- Last wheel in a solar toy's gearbox. It turns the output shaft at 16 rpm, one fifth of its pinion's speed.
- Datum: the face of a 3.4 mm shoulder on the shaft. Distances run outward from it.
- Shaft: hexagonal, 2.0 mm across flats, from 0 outward. The wheel comes on from that end, stops at the shoulder and must neither turn nor creep.
- Pinion: nylon, 9 teeth, module 0.5, 20 degrees, profile shift +0.4. Its axis is 13.45 mm away and its teeth run from -1.2 to +1.7 mm.
- A fixed bearing boss, 5.3 mm across, faces the wheel at 3.6 mm. The wheel may run on it.
- Room round the shaft's axis: 11.7 mm radius.
- Torque: 15 mN m at stall, and up to 85 mN m when a child pushes on the pump that the shaft drives. The teeth are lightly oiled.
- 200,000 a year.

One fifth of the speed from 9 teeth means 45. I give them a shift of -0.4 to balance the pinion's +0.4, which keeps the centre distance near its nominal 13.5 mm. The tips then reach 11.55 mm, inside the room.

The rim is 1.5 mm wide and lies wholly within the pinion's teeth. A child's push puts 85 / 11.25 = 7.6 N on a tooth. The negative shift and the backlash leave the tooth only 0.77 mm thick at its root, 1.07 mm below a load at the tip, so its Lewis form factor is about 0.19. That makes 7.6 / (1.5 x 0.5 x 0.19) = 53 MPa at the root. Acetal yields at some 65 MPa, so the tooth holds, but with only about a fifth to spare. Acetal runs well against the nylon pinion, and moulding gives teeth and socket in one shot.

A 4.8 mm hub makes the wheel 3.4 mm long, for a longer grip and 0.2 mm of end play to the boss. The hexagon socket is 2.05 mm across flats. Each flat has a crush rib, and the ribs stand 1.8 mm apart, so they bite while the flats carry the torque. The lead-in is on the flat face, which goes on first. The gate sits on that face too, because the hub's end rubs on the boss.

CAD program (CadQuery, mm):

```python
"""Output gear."""

import math
import cadquery as cq

LEAD_IN = 0.3
SLIP = 0.05
CRUSH = 0.2
CRUSH_RAMP = 0.8
FINE = 0.5
WHEEL_TEETH = 45
PRESSURE_ANGLE = 20
SHIFT = 0.4
WHEEL_BACKLASH = 0.28
HEX = 2
WHEEL_W = 1.5
LAST_HUB_R = 2.4
LAST_H = 3.4


def polar(r, angle):
    return r * math.cos(math.radians(angle)), r * math.sin(math.radians(angle))


def teeth(module, count, shift, backlash):
    """An involute wheel with a tooth on +x."""
    pitch, angle = module * count / 2, math.radians(PRESSURE_ANGLE)
    base, root, tip = pitch * math.cos(angle), pitch - module * (1.25 - shift), pitch + module * (1 + shift)
    width = (math.pi / 2 + 2 * shift * math.tan(angle) - backlash) / count + math.tan(angle) - angle
    middle = (base + tip) / 2

    def flank(tooth, hand, r):
        roll = math.acos(min(base / r, 1))
        return polar(r, 360 * tooth / count + hand * math.degrees(width - math.tan(roll) + roll))

    outline = cq.Workplane("XY").moveTo(*flank(0, -1, root))
    for k in range(count):
        if k:
            outline = outline.lineTo(*flank(k, -1, root))
        outline = (
            outline.lineTo(*flank(k, -1, base))
            .threePointArc(flank(k, -1, middle), flank(k, -1, tip))
            .lineTo(*flank(k, 1, tip))
            .threePointArc(flank(k, 1, middle), flank(k, 1, base))
            .lineTo(*flank(k, 1, root))
        )
    return outline.close()


def crush_rib(tip, foot, top, bottom):
    """A crush rib with a square edge at radius tip, which sinks to radius foot at the bottom, where the mate comes on."""
    ramp, side = bottom + CRUSH_RAMP, foot - tip
    edge_top, edge_ramp, end = (tip, 0, top), (tip, 0, ramp), (foot, 0, bottom)
    left_top, left_ramp = (foot, side, top), (foot, side, ramp)
    right_top, right_ramp = (foot, -side, top), (foot, -side, ramp)
    sides = [
        [edge_top, right_top, left_top],
        [edge_top, left_top, left_ramp, edge_ramp],
        [edge_top, edge_ramp, right_ramp, right_top],
        [edge_ramp, left_ramp, end],
        [edge_ramp, end, right_ramp],
        [left_top, right_top, right_ramp, end, left_ramp],
    ]
    faces = [cq.Face.makeFromWires(cq.Wire.makePolygon([cq.Vector(*p) for p in points], close=True)) for points in sides]
    return cq.Workplane(obj=cq.Solid.makeSolid(cq.Shell.makeShell(faces)))


def hex_socket(body, length):
    """Takes the torque on its flats, and holds on the shaft by a crush rib on each."""
    flats = HEX + SLIP
    corners = 2 * flats / math.sqrt(3)
    mouth = 2 * (flats + 2 * LEAD_IN) / math.sqrt(3)
    socket = cq.Workplane("XY").polygon(6, corners).extrude(length)
    lead_in = cq.Workplane("XY").polygon(6, mouth).workplane(offset=LEAD_IN).polygon(6, corners).loft(ruled=True)
    body = body.cut(socket).cut(lead_in)
    rib = crush_rib((HEX - CRUSH) / 2, flats / 2 + SLIP, length, LEAD_IN)
    for k in range(6):
        body = body.union(rib.rotate((0, 0, 0), (0, 0, 1), 30 + 60 * k))
    return body


wheel = teeth(FINE, WHEEL_TEETH, -SHIFT, WHEEL_BACKLASH).extrude(WHEEL_W)
hub = cq.Workplane("XY").circle(LAST_HUB_R).extrude(LAST_H)
gear = hex_socket(wheel.union(hub), LAST_H)

result = gear
```
